A drone's two landing legs on each end splay outward, and this bar keeps them from spreading. The front one also carries a small radar.

Requirements, measured from the bar's middle:

- Each end enters a clamp socket of 18.5 mm bore, whose floor is 195 mm from the middle.
- An M4 bolt crosses each socket 184.5 mm from the middle. It is square to the bar and tilted 20.6° from the horizontal, both bolts the same way.
- The radar's saddle hangs below on two upright M4 screws, 22 mm either side of the middle.
- A 3 g landing pulls the bar with up to about 830 N.
- It is exposed to spray, mud and hosing.
- 800 a year, one pattern for front and rear.

The load is a straight pull, so a plain tube does the job: 18 mm outside with a 1.5 mm wall, in 6061-T6. It is anodised after drilling, to stand the spray and hosing. Its weakest section, through a bolt hole, still has about 64 mm², so 830 N gives about 13 MPa. The bolt's bearing on two walls is what counts: 830 / (2 × 4 × 1.5) = 69 MPa, which is comfortable.

The tube is sawn to 389 mm, which leaves 0.5 mm at each socket floor. The legs can then settle without the bar pushing them apart.

All holes are 4.5 mm and go right through. The end pair follows the clamps' 20.6° tilt, and the middle pair is upright for the radar. One drilling jig holds both angles, so they match on every bar. A fitter can still put the bar in end for end: it then takes both end bolts, but the radar's holes lean 41° from upright. At the front, he or she puts the bar in the first leg's clamp with its bolt, checks that they stand upright, and turns the bar round if they don't. This comes before the second leg goes on, which traps the bar between the sockets. The rear bar keeps the unused radar holes, because a second pattern would save nothing.

The part in FreeCAD (millimetres):

```python
"""Crossbar."""

import FreeCAD as App
import Part
from FreeCAD import Vector
from math import cos, radians, sin, tan

ARM_Z = 565
FRONT, REAR, LEFT, RIGHT = -1, 1, -1, 1
BEAM_H = 70
BEAM_FOOT = ARM_Z - BEAM_H / 2
LEG_BEND_R = 70
LEG_RAKE = 20
LEG_LEAN = 14
SKID_Y, SKID_Z, SKID_STRAIGHT = 290, 21, 906
CROSSBAR_Z, CROSSBAR_D, CROSSBAR_WALL, CROSSBAR_END, CROSSBAR_BOLT = 320, 18, 1.5, 21, 31
RADAR_SCREW_Y = 22
DOWN = Vector(0, 0, -1)


def polar(r, angle):
    return r * cos(radians(angle)), r * sin(radians(angle))


def leg_point(rise):
    """The leg's centre line in its own plane: x at that rise over the skid."""
    x, z = polar(LEG_BEND_R, LEG_RAKE)
    return SKID_STRAIGHT / 2 + x - (rise - LEG_BEND_R - z) * tan(radians(LEG_RAKE))


def on_leg(end, side, z):
    rise = (z - SKID_Z) / cos(radians(LEG_LEAN))
    return Vector(end * leg_point(rise), side * (SKID_Y - rise * sin(radians(LEG_LEAN))), z)


def down_leg(end, side):
    return (on_leg(end, side, CROSSBAR_Z) - on_leg(end, side, BEAM_FOOT)).normalize()


CROSSBAR_L = round(2 * (on_leg(REAR, RIGHT, CROSSBAR_Z).y - CROSSBAR_END))
CROSSBAR_BOLT_Y = on_leg(REAR, RIGHT, CROSSBAR_Z).y - CROSSBAR_BOLT


def bolt_way(end, side):
    """Square to both the leg and the crossbar."""
    inward = Vector(0, -side, 0)
    return inward.cross(down_leg(end, side)).normalize()


CROSSBAR_BOLT_WAY = bolt_way(FRONT, LEFT)
CROSSBAR_HOLES = [
    *[(Vector(0, y, 0), CROSSBAR_BOLT_WAY, 4.5) for y in (-CROSSBAR_BOLT_Y, CROSSBAR_BOLT_Y)],
    *[(Vector(0, y, 0), DOWN, 4.5) for y in (-RADAR_SCREW_Y, RADAR_SCREW_Y)],
]

start = Vector(0, -CROSSBAR_L / 2, 0)
along = Vector(0, 1, 0)
bar = Part.makeCylinder(CROSSBAR_D / 2, CROSSBAR_L, start, along)
bar = bar.cut(Part.makeCylinder(CROSSBAR_D / 2 - CROSSBAR_WALL, CROSSBAR_L, start, along))

# The drills start and end clear of the tube
for at, way, d in CROSSBAR_HOLES:
    bar = bar.cut(Part.makeCylinder(d / 2, 2 * CROSSBAR_D, at - way * CROSSBAR_D, way))

result = bar
Part.show(result)
```
